- Job: keeps the steel feet of a leg press station from sliding on or marking the floor.
- One part must fit both feet. Datum: the line where the outer faces of a foot's floor plate and leaning wall would meet.
- Rear foot: flat underside from 6.4 to 70 mm from the datum, 160 mm wide, outer corners rounded at 35.
- Front foot: flat from 17.5 to 88 mm, 174 mm wide, with the same corner rounding. Its fold begins at 17.5 with an outside radius of 26.
- Load: station and user, 2,190 N in all; at worst, all of it on one foot.
- Indoor floors, hard or carpeted, wet cleaning.
- 3,000 a year.

The smaller rear foot sets the outline. I make the sole 48 mm long and 140 wide, starting 16 mm from the datum. That leaves 6 mm of steel at the end and 10 at each side, so the rubber's edge stays hidden and is not peeled by a dragged foot. Corners of radius 20 stay inside the foot's rounding of 35.

On the front foot the sole begins 1.5 mm before the flat. The fold has risen less than 0.05 mm there, which the glue takes up.

The material is natural rubber sheet, 2 mm thick. With the whole 2,190 N on one sole of about 6,380 mm², the pressure is 0.34 MPa. A thin sheet gives little under that load, so the station stands firmly.

The shape is flat with no holes, so a steel-rule die cuts it in one stroke.

CAD program (FreeCAD, mm):

```python
"""Sole, lying on the floor at Z = 0. The datum line on the foot's underside is at X = 0, Z = 2."""

import FreeCAD as App
import Part
from FreeCAD import Vector

SOLE_T, SOLE_L, SOLE_W, SOLE_FROM = 2, 48, 140, 16  # rubber under each foot
CORNER_R = 20

sole = Part.makeBox(SOLE_L, SOLE_W, SOLE_T, Vector(SOLE_FROM, -SOLE_W / 2, 0))
upright = [e for e in sole.Edges if abs(e.tangentAt(e.FirstParameter).z) > 0.99]
result = sole.makeFillet(CORNER_R, upright)

Part.show(result)
```
